A boring machine of about 930 kg stands on a steel plinth, a long trough turned upside down. We need a cross-wall for it, one pattern for all four places: one flush with each end of the trough, and two that stand 100 mm either side of its middle.

Take the trough's lower rim as datum. Inside, it is 748 mm wide and 57 mm high, and its upper corners have an inside radius of 8 mm. Forklift tines slide under the rim, so nothing may hang below it.

Under each end wall stand two feet. The upright wall of a foot is 6 mm thick, meets the rim from below, and covers the outermost 104 mm at either end of the cross-wall. With a rail on the table and the machine rocking on two feet, one foot pushes up with 960 x 9.81 / 2 = 4.7 kN. The machine's body stands on the trough's 6 mm top and begins 209 mm behind the cross-walls' front ends, so the front feet lie before it. Midway between the inner two, a column presses 3.3 kN on the trough.

Dry workshop, wood dust. 600 a year.

The rib has to hold the trough's section in shape and, at the ends, take the feet's load up into it. It is a flat plate of S235, 6 mm thick, laser-cut, welded in and painted with the base.

The outline is 748 x 57 mm and fills the trough, so the weld can run along both sides and the top. The upper corners are rounded to 8 mm; square ones would foul the trough's bends. The lower edge is straight and level with the rim, which keeps it clear of the forks.

At 6 mm the end rib is as thick as the foot's wall below it, and the two meet edge to edge, so the load goes straight up. If one upright section of the rib took a whole foot's load, the shear would be 4,700 / (57 x 6) = 14 N/mm², which is low for this steel. Bending is the harder load: the middle of a front foot lies 209 - 104 / 2 = 157 mm before the body, which makes 4,700 x 157 = 738,000 N mm. Together with a 40 mm strip of the trough's top, the rib has a section modulus of 5,600 mm³ at its lower edge, so the stress there is 132 N/mm², against a yield point of 235. There are no windows, because nothing has to pass through, and the same blank serves all four places.

CAD program (CadQuery, mm):

```python
"""Plinth rib.

z = 0 is the trough's lower rim, y = 0 the front of the machine's body.
PLINTH_TOP and FOOT_HIGH are heights above the floor.
"""

import cadquery as cq

WALL = 6
WALL_BEND = 8
PLINTH_FRONT, PLINTH_TOP = -215, 135
PLINTH_BACK = 545
FOOT_HIGH = 72

front, back, high = PLINTH_FRONT + WALL, PLINTH_BACK - WALL, PLINTH_TOP - WALL - FOOT_HIGH

result = (
    cq.Workplane("XY", origin=(0, front, 0))
    .box(WALL, back - front, high, centered=(True, False, False))
    .edges("|X")
    .edges(">Z")
    .fillet(WALL_BEND)
)
```
